A phone cabinet needs an upright wall between its two columns of compartments, 400 a year, which also steadies four full-width shelves carrying 2 kg on each side. With x from the cabinet's centreline, y from the front and z from the bench, the 1 mm shelves have their tops at z = 154, 286, 418 and 550 and come in from the front; each has a slot 1.3 mm wide, centred on x = 7.1 and open to the rear from y = 170, and a gap in its rear flange from x = 2.7 to 25.7. The wall must stay behind the centre post, whose 1 mm front sheet has its inner face at y = 1, pass the ends of front bars at x = 8, clear door heads that reach back to y = 19, and join the floor at z = 22, the roof's underside at z = 681 and the back's inner face at y = 199.

The shelves keep their strength if the long slots are in the wall. Four slots therefore run from its front edge to y = 170.5, and each shelf's short rear slot completes the crossing. They are 1.5 mm high for the 1 mm shelves, with mouths flared to 8 mm so that a shelf finds its way in.

The wall carries little itself, so 0.8 mm DC01 is enough. It also fits the 1.3 mm shelf slots with 0.5 mm of play and passes the bar ends with the same.

Flanges 15 mm wide at the top, bottom and rear give room for spot welds. The top and rear ones stop 0.2 mm short of their neighbours, and the electrodes close that gap. The top and bottom flanges start at y = 20, just behind the door heads. The piece is laser cut, folded and powder coated in the welded cabinet.

CAD program (OpenSCAD, mm):

```openscad
// Divider. x = 0 is its left face, which stands at x = 6.7 in the cabinet; y and z are the cabinet's.

$fn = 96;

HEIGHT = 680;
DEPTH = 200;
ROWS = 5;
OPENING_H = 112;
BAR = 20;
SHELL_T = 1;
INNER_T = 0.8;
BEND_R = 1;
FLANGE = 15;
RELIEF = 1;  // lap for spot welds, and the room left beside it
LAP_PLAY = 0.2;  // under the top and rear flanges, so that the jig sets the front; the electrodes close it
PLAY = 0.5;
FLARE = 4;  // between sheets that slide into each other, and the lead-in of their slots
RETURN_DEPTH = 19;
SLOT_Y = 170;  // where the slots of divider and shelves meet
PITCH_Z = OPENING_H + BAR;
SHELL_BEND = BEND_R + SHELL_T;
INNER_BEND = BEND_R + INNER_T;
TOP_Z = SHELL_BEND + HEIGHT;
HEAD_Z = TOP_Z - BAR;
SILL_Z = [for (i = [0 : ROWS - 1]) HEAD_Z - OPENING_H - i * PITCH_Z];
FLANGE_Y = DEPTH - SHELL_T - LAP_PLAY;
FLANGE_FRONT = SHELL_BEND + RELIEF;
FLANGE_REAR = FLANGE_Y - SHELL_BEND - RELIEF;

low = SILL_Z[ROWS - 1];
high = TOP_Z - SHELL_T - LAP_PLAY;
eps = 0.01;

// block with its left rear edge rounded to r; its open sides reach out by e
module rear_block(r, e = 0) {
    bend_y = FLANGE_Y - INNER_BEND;
    front = FLANGE_FRONT - e;
    h = high - low - 2 * INNER_BEND + 2 * e;
    translate([0, 0, low + INNER_BEND - e])
        hull() {
            translate([INNER_BEND, bend_y, 0])
                cylinder(r = r, h = h);
            translate([INNER_BEND - r, front, 0])
                cube([r, bend_y - front, h]);
            translate([INNER_BEND, front, 0])
                cube([FLANGE + e - INNER_BEND, bend_y + r - front, h]);
        }
}

// block with its left lower and upper edges rounded to r; its open sides reach out by e
module end_block(r, e = 0) {
    front = RETURN_DEPTH + RELIEF - e;
    length = FLANGE_REAR + e - front;
    bottom = low + INNER_BEND;
    top = high - INNER_BEND;
    hull() {
        for (z = [bottom, top])
            translate([INNER_BEND, front, z])
                rotate([-90, 0, 0])
                    cylinder(r = r, h = length);
        translate([INNER_BEND, front, bottom - r])
            cube([FLANGE + e - INNER_BEND, length, top - bottom + 2 * r]);
    }
}

module rear_flange() {
    difference() {
        rear_block(INNER_BEND);
        rear_block(BEND_R, eps);
    }
}

module end_flanges() {
    difference() {
        end_block(INNER_BEND);
        end_block(BEND_R, eps);
    }
}

// each shelf rests in a flared slot
slot_points = [for (i = [0 : ROWS - 2]) [FLANGE_FRONT, SILL_Z[i] + (PLAY - SHELL_T) / 2]];

module slots() {
    for (p = slot_points)
        translate([INNER_T / 2, p[0], p[1]])
            cube([INNER_T + 2 * eps, 2 * (SLOT_Y + PLAY - FLANGE_FRONT), SHELL_T + PLAY], center = true);
}

module flares() {
    for (p = slot_points)
        translate([INNER_T / 2, p[0], p[1]])
            rotate([0, 90, 0])
                cylinder(r = FLARE, h = INNER_T + 2 * eps, center = true, $fn = 4);
}

difference() {
    union() {
        rear_flange();
        end_flanges();
    }
    slots();
    flares();
}
```
